Both ends of a linear axis are open and show sharp extrusion edges, the motor and the screw. Each end needs the same closure; with 300 robots a year that makes 600.

- End outline, from the underside and the middle: ±84 wide up to height 70; above that a cover ±69 wide, 87 high at its edges and 98 high across the middle ±38.
- Fixing: two M4 threads in the axis's end face, at ±16, height 18, 9 deep.
- The axis is bolted to a flat plate at height 0, which runs on under the closure. The closure must not bear on it.
- Two slots run along each side of the axis, at heights 33 and 53.
- No load but knocks from hands. Dry laboratory.

A hollow shell with a stepped outline, 600 times a year, is a job for injection moulding. ABS is tough enough for knocks.

The rim follows the axis's outline and butts against its end. Walls are about 2.5 thick with 1.2° of draft, and inside corners are rounded. The walls are thinner in places: 1.6 at two shallow recesses in the underside, and 1.7 under the two sunk marks on top. The cap stands 15 mm out. Its face is arched by 2 mm, so it does not look sunken if it shrinks, and is 2 to 4 mm thick.

The underside starts at 0.8, not at 0. The gate sits there, and its stub stays clear of the plate.

Two pockets, open at the bottom, bring the M4 heads down to a 2.5 mm floor that lies on the end face. The screws therefore clamp plastic against metal and do not bend the shell. An M4 × 10 reaches 7.5 into its thread.

Notches carry the side slots' lines on into the cap. There are also grooves across the face and shallow marks on top.

The part in build123d (millimetres):

```python
"""X cap."""

import math
from types import SimpleNamespace as Sizes
from build123d import *

PX = (1, 0, 0)
PY = (0, 1, 0)
NY = (0, -1, 0)
UP = (0, 0, 1)
DOWN = (0, 0, -1)
LOW = (Align.CENTER, Align.CENTER, Align.MIN)
CLEAR = {2.5: 2.9, 3: 3.4, 4: 4.5, 5: 5.5, 6: 6.6, 8: 9}
DRAFT = 1.2
RISER_H = 89
PLATE_T = 12
DECK_Z = RISER_H + PLATE_T
PILOT_DEPTH = 2
LIP = 4
LOCK_NUT_L = 8
COLLAR_L = 3


def motor(watts, torque, bearing, tail, shaft, stack, nut_d):
    """bearing and tail: (number, bore, outside, width, inner ring)."""
    seat = 2 * bearing[3]
    start = seat + LOCK_NUT_L + 1 + COLLAR_L
    return Sizes(watts=watts, torque=torque, bearing=bearing, tail=tail, shaft=shaft, stack=stack, nut_d=nut_d, seat=seat,
                 start=start, end=start + stack, face=start + PILOT_DEPTH, retainer_circle=bearing[2] + 10)


MOTOR_400 = motor(400, 1.27, (7002, 15, 32, 9, 20.4), (6002, 15, 32, 9, 20.4), 12, 40, 25)
MOTOR_200 = motor(200, 0.64, (7001, 12, 28, 8, 17.1), (6000, 10, 26, 8, 15.1), 10, 22, 20)
RAIL_20 = Sizes(w=20, h=17.5, waist=14.6, screw=5, screw_l=20, hole=6, head=9.5, sink=8.5, top=30, gap=4.6, block_w=44,
                block_l=77.5, steel_l=50.5, holes=(36, 32), deep=6, port=24, grip=7, block_screw_l=12, kn=17.8, kg_m=2.21, grams=300)
RAIL_15 = Sizes(w=15, h=15, waist=11, screw=4, screw_l=16, hole=4.5, head=7.5, sink=5.3, top=28, gap=4.3, block_w=34,
                block_l=61.4, steel_l=39.4, holes=(26, 26), deep=5, port=20, grip=6, block_screw_l=10, kn=11.4, kg_m=1.45, grams=180)
COVER_T = 2.5
X_BUMPER, LONG_BUMPER, SHORT_BUMPER = Sizes(d=14, l=22), Sizes(d=12, l=18), Sizes(d=12, l=8)
X = Sizes(name="X", fixed="base", moving="arm", length=685, stroke=350, home=225, now=288, height=100, crown=98, motor=MOTOR_400,
          rail=RAIL_20, rail_y=(-50, 50), rail_x=(139, 661), rail_first=15, seat=32, floor=8, block_pitch=79, block_shift=0, neck=38, boss=25,
          screw=20, lead=20, axis=(0, 42), nut=Sizes(d=39, l=47, flange=62, flats=46, circle=50, grams=380), screw_kn=11.1, screw_grams=1400, slider_l=130,
          bumper_at=((-30, 70.5), (30, 70.5)), bumpers=(X_BUMPER, X_BUMPER), cover_screw_y=24, tie_l=60, tool=(52, 78), tool_screw=6,
          thrust=340, speed=1200)
Y = Sizes(name="Y", fixed="arm", moving="column", length=745, stroke=450, home=180, now=603, height=83, crown=80, motor=MOTOR_200,
          rail=RAIL_15, rail_y=(-42, 42), rail_x=(104, 704), rail_first=30, seat=24, floor=7, block_pitch=66, block_shift=0, neck=31, boss=21,
          screw=15, lead=20, axis=(0, 39), nut=Sizes(d=32, l=46, flange=55, flats=33, circle=43, grams=230), screw_kn=5.1, screw_grams=940, slider_l=140,
          bumper_at=((-24.5, 60), (24.5, 60)), bumpers=(SHORT_BUMPER, LONG_BUMPER), cover_screw_y=23.5, tie_l=40, tool=(62, 58), tool_screw=6,
          thrust=170, speed=1200)
Z = Sizes(name="Z", fixed="column", moving="head", length=518, stroke=350, home=81, now=346, height=71, crown=66, motor=MOTOR_200,
          rail=RAIL_15, rail_y=(25,), rail_x=(18.5, 503.5), rail_first=30, seat=8, floor=8, block_pitch=62, block_shift=3.5, boss=6,
          screw=15, lead=10, axis=(-14, 36), nut=Sizes(d=28, l=43, flange=51, flats=31, circle=39, grams=170), screw_kn=6.9, screw_grams=750, slider_l=110,
          bumper_at=((14, 46), (32, 46)), bumpers=(SHORT_BUMPER, LONG_BUMPER), cover_screw_y=18.5, tie_l=70, tool=(35, 52), tool_screw=5,
          thrust=340, speed=600)
for m in (X, Y, Z):
    m.block_face = m.home - m.slider_l / 2 - m.bumpers[0].l
    m.tail_face = m.home + m.stroke + m.slider_l / 2 + m.bumpers[1].l
    m.shoulder = m.block_face - LIP
    m.block_l = m.motor.face + LIP
    m.under = m.crown - COVER_T
    m.block_top = 70 if m is Y else m.under
    m.block_seat = m.seat + m.rail.top
    m.datum = m.rail_y[-1] + m.rail.w / 2  # the frame's shoulder: rail, bearing block and tail block all lie against it
    m.ledge = m.rail_y[-1] - m.rail.block_w / 2  # the slider's edge that lies against that rail's guide blocks
    m.plug_turn = -90 if m is Z else 0
    m.stub = 2.5 if m is Z else 3.5  # the screw's end beyond its tail bearing
X.frame = [(0, 0), (84, 0, 3), (84, 30.3), (82.2, 30.3), (82.2, 28.5), (77.8, 28.5), (77.8, 37.5), (82.2, 37.5), (82.2, 35.7), (84, 35.7),
           (84, 50.3), (82.2, 50.3), (82.2, 48.5), (77.8, 48.5), (77.8, 57.5), (82.2, 57.5), (82.2, 55.7), (84, 55.7), (84, 70, 2), (78, 70, 1),
           (75, 64), (75, 34, 1), (60, 34), (60, X.seat), (37, X.seat), (33, 26), (33, X.floor, 2), (0, X.floor)]
X.voids = [(37, 43, 6, 26), (57, 74, 6, 26)]
X.cover = [(0, 98), (32, 98), (32.5, 97.3), (33, 98), (37.5, 98), (38, 97.2), (39, 97.7), (69, 87, 3), (69, 80), (66.5, 80), (66.5, 85.2, 1),
           (38, X.under), (0, X.under)]
X.slider = [(0, 15), (20, 15, 2), (25, 20, 2), (25, 62), (73.5, 62), (73.5, 64.5), (76.5, 72), (84.5, 72, 1), (84.5, X.height), (71.5, X.height),
            (71.5, 78), (0, 78)]
Y.frame = [(0, 2), (37, 2), (38, 0), (62, 0), (63, 1.5), (68, 1.5, 2), (68, 11.5), (66.2, 11.5), (66.2, 10), (62, 10), (62, 18), (66.2, 18), (66.2, 16.5),
           (68, 16.5), (68, 33), (67.2, 34), (68, 35), (68, 42), (67.2, 43), (68, 44), (68, 54, 3), (60.5, 54, 1), (60.5, 26, 1), (49.5, 26), (49.5, Y.seat),
           (34, Y.seat), (31.5, 21.5), (31.5, Y.floor, 1), (0, Y.floor)]
Y.voids = [(34, 38.5, 7, 20), (46.3, 59, 9, 21)]
Y.cover = [(0, 80), (38, 80, 3), (60, 68, 2), (60, 64), (57.5, 64), (57.5, 66.5), (37.4, Y.under), (0, Y.under)]
Y.slider = [(0, 14), (17, 14, 2), (21, 18, 2), (21, 52), (58.5, 52), (58.5, 55.5), (68, 55.5, 1), (68, Y.height), (50, Y.height), (50, 75.2), (61.5, 69, 1),
            (61.5, 62.5, 1), (38, 62.5), (33.5, 68), (0, 68)]
Z.frame = [(-51, 0, 2), (-12.8, 0), (-12, 0.8), (-11.2, 0), (11.2, 0), (12, 0.8), (12.8, 0), (51, 0, 2), (51, 14), (49.5, 15), (49.5, 19), (51, 20), (51, 44, 1.5),
           (46.5, 44, 1), (46.5, 10, 1), (32.5, 10), (32.5, Z.seat), (17, Z.seat), (16, 7), (15, 7), (14, Z.floor),
           (-46.5, Z.floor, 1), (-46.5, 44, 1), (-51, 44, 1.5), (-51, 20), (-49.5, 19), (-49.5, 15), (-51, 14)]
Z.cover = [(0, 66), (32, 66, 3), (45.5, 58, 2), (45.5, 54.5), (43, 54.5), (43, 56.6), (31.3, Z.under), (0, Z.under)]
Z.slider = [(-30, 12, 2), (2, 12, 2), (6, 16, 2), (6, 36), (44.5, 36), (44.5, 45.5), (57, 45.5, 1), (57, Z.height), (47, Z.height), (47, 53), (5, 53), (1, 59),
            (-29, 59), (-33, 53), (-47, 53), (-47, Z.height), (-57, Z.height), (-57, 45.5, 1), (-40, 45.5), (-34, 41), (-34, 16, 2)]
SLOT_Z = (33, 53)
CAP_WALL, CAP_CLEAR = 2.5, 0.8  # a cap's underside carries the gate, and clears the face that its module is bolted to by more than the gate's vestige
CAP_FILLET, CAP_CORNER, CAP_FLOOR = 1.5, 2, CAP_CLEAR + 2.2  # inside a cap: radius under the face, radius between walls, top of the lower wall
X_CAP = [(0, CAP_CLEAR), (84, CAP_CLEAR, 5), (84, 72, 3), (69.5, 72, 1), (69.5, 87.3, 3), (38, 98.5, 6), (0, 98.5)]
X_CAP_PANEL = [(0, 23), (68, 23, 6), (68, 86.2, 3), (37.7, 97, 6), (0, 97)]
X_CAP_L, X_CAP_RIM, X_CAP_RIBS, X_CAP_SCREW = 15, 10, (39, 48, 57, 66, 75), (16, 18)
KNOCK_OUT_W = 11
X_KNOCK_OUT_X = 12.5
X_CAP_BEAD_X = 36
X_CAP_NOTCH = (21, 36)
X_START = 9
ARM_Z = 336
ARM_BACK = 311
Z_BRACKET_T = 20
Z_TOP = 724
COLUMN_X, COLUMN_BACK = Y.now, ARM_BACK - Y.height - Z_BRACKET_T
X.at = Plane((0, X_START, DECK_Z), PY, UP).location
Y.at = Plane((0, ARM_BACK, ARM_Z), PX, NY).location
Z.at = Plane((COLUMN_X, COLUMN_BACK, Z_TOP), DOWN, NY).location


def outline(points):
    """A flat face through (x, y) or (x, y, corner radius)."""
    corners = [Vector(*p[:2]) for p in points]
    edges, marks = [], []
    for k, (here, p) in enumerate(zip(corners, points)):
        back, on = (corners[k - 1] - here).normalized(), (corners[(k + 1) % len(corners)] - here).normalized()
        half = math.radians(back.get_angle(on)) / 2
        r = p[2] if len(p) > 2 else 0
        marks.append((here + back * r / math.tan(half), here + (back + on).normalized() * r * (1 / math.sin(half) - 1), here + on * r / math.tan(half)) if r else (here,))
    for mark, following in zip(marks, marks[1:] + marks[:1]):
        if len(mark) == 3:
            edges.append(Edge.make_three_point_arc(*mark))
        if (following[0] - mark[-1]).length > 1e-6:
            edges.append(Edge.make_line(mark[-1], following[0]))
    face = Face(Wire(edges))
    return face if face.normal_at().Z > 0 else -face


def both_sides(half):
    """A symmetric outline from its right half, which starts and ends on the middle line."""
    return half[1:-1] + [(-p[0], *p[1:]) for p in half[-2:0:-1]]


def oblong(x0, x1, y0, y1, r=0):
    return outline([(x0, y0, r), (x1, y0, r), (x1, y1, r), (x0, y1, r)])


def drafted(face, z0, z1, angle=DRAFT):
    """A prism that narrows from z0 toward z1."""
    return Solid.extrude_taper(Pos(0, 0, z0) * face, (0, 0, z1 - z0), angle)


def cap_room(half, depth, bosses=()):
    """The hollow of a cap from the right half of its rim, rounded where its walls meet the bosses and the face."""
    with BuildPart() as room:
        add(drafted(outline(both_sides(half)), 0, depth))
        if bosses:
            add(bosses, mode=Mode.SUBTRACT)
            fillet([edge for edge in room.edges(Select.NEW) if edge.bounding_box().size.Z > 1], CAP_CORNER)
        fillet(room.faces().sort_by(Axis.Z)[-1].edges(), CAP_FILLET)
    return room.part


def crown(half, edge, rise, height):
    """What lies beyond a face that is arched across x."""
    arch = Edge.make_three_point_arc((-half, 0, edge), (0, 0, edge + rise), (half, 0, edge))
    rim = Wire.make_polygon([(half, 0, edge), (half, 0, edge + rise + 5), (-half, 0, edge + rise + 5), (-half, 0, edge)], close=False)
    return Solid.extrude(Face(Wire([arch, *rim.edges()])).moved(Pos(0, -5, 0)), (0, height + 10, 0))


def rib_grooves(rows, floor, half):
    """Level V-grooves: in an arched face they run out to both sides."""
    return [Solid.extrude(Plane.YZ.offset(-half) * outline([(y, floor), (y + 6, floor + 4), (y - 2, floor + 4)]), (2 * half, 0, 0)) for y in rows]


def slot_shape(x0, x1, y0, y1):
    return oblong(x0, x1, y0, y1, min(x1 - x0, y1 - y0) / 2 - 0.5)


def x_cap_pockets(grow=0):
    return [slot_shape(i * X_CAP_SCREW[0] - 6.3 - grow, i * X_CAP_SCREW[0] + 6.3 + grow, -12, 30 + grow) for i in (-1, 1)]


def x_cap_skin():
    """A cap lies with its rim on z = 0; y is the module's height."""
    with BuildPart() as skin:
        add(drafted(outline(both_sides(X_CAP)), 0, X_CAP_RIM))
        add(drafted(outline(both_sides(X_CAP_PANEL)), X_CAP_RIM, X_CAP_L + 1, 8))
        add([drafted(oblong(i * X_CAP_BEAD_X - 1.2, i * X_CAP_BEAD_X + 1.2, X.crown - 2, X.crown + 1.3, 0.8), 0, X_CAP_RIM) for i in (-1, 1)])
        add([knock_out(i * X_KNOCK_OUT_X, X.crown - 0.3, X_CAP_L, 2.5) for i in (-1, 1)], mode=Mode.SUBTRACT)
        add([drafted(oblong(*sorted(i * x for x in X_CAP_NOTCH), -2, CAP_CLEAR + 0.9), X_CAP_L, CAP_WALL) for i in (-1, 1)], mode=Mode.SUBTRACT)
        add(crown(69, X_CAP_L - 2, 2, X.height), mode=Mode.SUBTRACT)
        add(rib_grooves(X_CAP_RIBS, X_CAP_L - 1.7, 69), mode=Mode.SUBTRACT)
        add([drafted(pocket, X_CAP_L + 1, CAP_WALL) for pocket in x_cap_pockets()], mode=Mode.SUBTRACT)
        add([drafted(oblong(i * 84 - 4, i * 84 + 4, z - 3, z + 3), X_CAP_L, CAP_WALL) for i in (-1, 1) for z in SLOT_Z], mode=Mode.SUBTRACT)
    return skin.part


def knock_out(x, y, z0, z1):
    """A tongue on the wall at y, round at z1 and open toward z0, 2 thick."""
    r, lean = KNOCK_OUT_W / 2, math.tan(math.radians(DRAFT))
    face = outline([(x - r, z0), (x + r, z0), (x + r - 0.4, z1, r - 0.6), (x - r + 0.4, z1, r - 0.6)])
    return Solid.extrude(Plane((0, y, 0), PX, (0, -1, -lean)) * face, (0, 2, 0))


r = CAP_CORNER
round_slots = [(x, z + dz, radius) for z in SLOT_Z for x, dz, radius in ((81.5, -5.2, r), (78, -5.2, 1), (78, 5.2, 1), (81.5, 5.2, r))]
rim = [(0, CAP_FLOOR), (81.5, CAP_FLOOR, 2.5), *round_slots, (81.5, 69.5, r), (67, 69.5, r), (67, 85.5, r), (37.5, 96, r), (0, 96)]
panel = [(0, 25.5), (65.5, 25.5, 3.5), (65.5, 84.4, r), (37.3, 94.5, 3.5), (0, 94.5)]
bosses = [drafted(pocket, X_CAP_L, -1) for pocket in x_cap_pockets(CAP_WALL)]
rooms = [cap_room(rim, X_CAP_RIM - CAP_WALL, bosses), cap_room(panel, X_CAP_L - 4, bosses)]
with BuildPart() as cap:
    add(x_cap_skin())
    add(rooms, mode=Mode.SUBTRACT)
    with Locations(*[(i * X_CAP_SCREW[0], X_CAP_SCREW[1]) for i in (-1, 1)]):
        Cylinder(CLEAR[4] / 2, CAP_WALL, align=LOW, mode=Mode.SUBTRACT)

result = cap.part
```
